Inside a robot's elbow, a belt turns a tube that runs within another hollow shaft. Design the pulley on the inner tube. Zero is the rear face of its bearing, 45 × 58 × 7 mm, which sits in the outer shaft; forward is plus. The round-toothed belt, 15 mm wide with 5 mm pitch, runs with its middle at −12.5. It is 425 mm long, and drives one to one over 102.5 mm from a pulley that guides it on the rear side. The outer shaft's own pulley begins at 0, and its bore is 51 mm from +10 to +60, and narrower beyond. The tube, 29.9 mm across with a 58-tooth involute spline of module 0.5 and 25°, begins at +28 and must slide 0.4 mm as it warms. A 32 mm coupling turns independently inside, as far as +24. Peak torque 24 N m, 5,300 rpm; 60 a year.

Three things share one axis here, so the pulley is a stepped sleeve, turned from C45 and 79 mm long.

At the rear is the rim, with (425 − 205) / 5 = 44 teeth. Its flange, 76 mm across, is on the front side, since the other pulley guards the rear. That leaves the rear end open for milling the grooves. The flange stops 2 mm short of the outer shaft's pulley.

Next come a 49 mm shoulder and a ground 45 mm seat for the bearing, then a 42 mm tail with 4.5 mm of air inside the outer shaft.

The bore is 36 mm as far as +27, which gives the coupling 2 mm all round. The tail's wall is 3 mm there, and 24 N m puts under 4 MPa of shear in it. Beyond that a broached spline, 31 mm long, takes the tube. It is greased, so the tube can slide.

The part in CadQuery (millimetres):

```python
"""A5 pulley. Forward is +z; the brief's zero, the bearing's rear face, is at z = -168."""

import math
import cadquery as cq

LEAD_IN = 0.5
TIGHT = 0.012  # ground bearing seats, each against a shoulder

BELT_PITCH = 5
PITCH_RISE = 0.57
GROOVE_W = 3.3
GROOVE_DEEP = 2.2
REAR_TEETH = 44
BEARING_A5 = (45, 58, 7)
A4_TEETH, A5_TEETH, REAR_OD, REAR_FLANGE = (-168, -151), (-189, -172), REAR_TEETH * BELT_PITCH / math.pi - 2 * PITCH_RISE, 76
A5_TUBE = (29.9, 0.5)  # across, ground from end to end; the module of its splines
SPLINE_ANGLE = 25
SPLINE_FIT = 0.04
A5_SPLINE_BORE = A5_TUBE[0] - 3.6 * A5_TUBE[1]
A5_PULLEY = ([(REAR_OD, *A5_TEETH), (REAR_FLANGE, A5_TEETH[1], -170), (49, -170, A4_TEETH[0]), (BEARING_A5[0] + TIGHT, A4_TEETH[0], -159), (42, -159, -110)],
             [(36, A5_TEETH[0], -141), (A5_SPLINE_BORE, -141, -110)])


def contour(steps, side=1):
    """(radius, z) along turned steps, outside (1) or inside (-1); every edge that stands out has a lead-in."""
    points = []
    for k, (d, z0, z1) in enumerate(steps):
        r = d / 2
        points += [(r - side * LEAD_IN, z0), (r, z0 + LEAD_IN)] if k == 0 or side * steps[k - 1][0] < side * d else [(r, z0)]
        points += [(r, z1 - LEAD_IN), (r - side * LEAD_IN, z1)] if k == len(steps) - 1 or side * steps[k + 1][0] < side * d else [(r, z1)]
    return points


def turned(outside, inside):
    points = contour(outside) + contour(inside, -1)[::-1]
    return cq.Workplane("XZ").polyline(points).close().revolve(360, (0, 0), (0, 1))


def spline_teeth(tube):
    d, module = tube
    return round(d / module) - 2


def spline(tube, radii):
    """The corners of a tube's teeth, between two radii; a tooth lies toward +x."""
    d, module = tube
    teeth, alpha = spline_teeth(tube), math.radians(SPLINE_ANGLE)
    pitch = module * teeth / 2
    flank = []
    for r in radii:
        a = math.acos(pitch * math.cos(alpha) / r)
        flank.append((r, math.pi * module / (4 * pitch) + math.tan(alpha) - alpha - math.tan(a) + a))
    tooth = [(r, -half) for r, half in flank] + flank[::-1]
    return [(r * math.cos(t), r * math.sin(t)) for k in range(teeth) for r, half in tooth for t in [2 * math.pi * k / teeth + half]]


def hub_spline(tube):
    d, module = tube
    return spline(tube, (d / 2 - 1.8 * module - 0.02, (d + SPLINE_FIT) / 2))


def splined_bore(tube, z0, z1):
    """Broached through a hub."""
    return cq.Workplane("XY", origin=(0, 0, z0)).polyline(hub_spline(tube)).close().extrude(z1 - z0)


def grooves(teeth, z0, z1):
    """For a round-tooth belt; one lies toward +x."""
    return (
        cq.Workplane("XY", origin=(0, 0, z0))
        .polarArray(teeth * BELT_PITCH / (2 * math.pi) - PITCH_RISE, 0, 360, teeth)
        .slot2D(2 * GROOVE_DEEP, GROOVE_W)
        .extrude(z1 - z0)
    )


def shaft_ends(steps):
    return steps[0][0][1], steps[0][-1][2]


result = (
    turned(*A5_PULLEY)
    .cut(splined_bore(A5_TUBE, *shaft_ends(A5_PULLEY)))
    .cut(grooves(REAR_TEETH, *A5_TEETH))
)
```
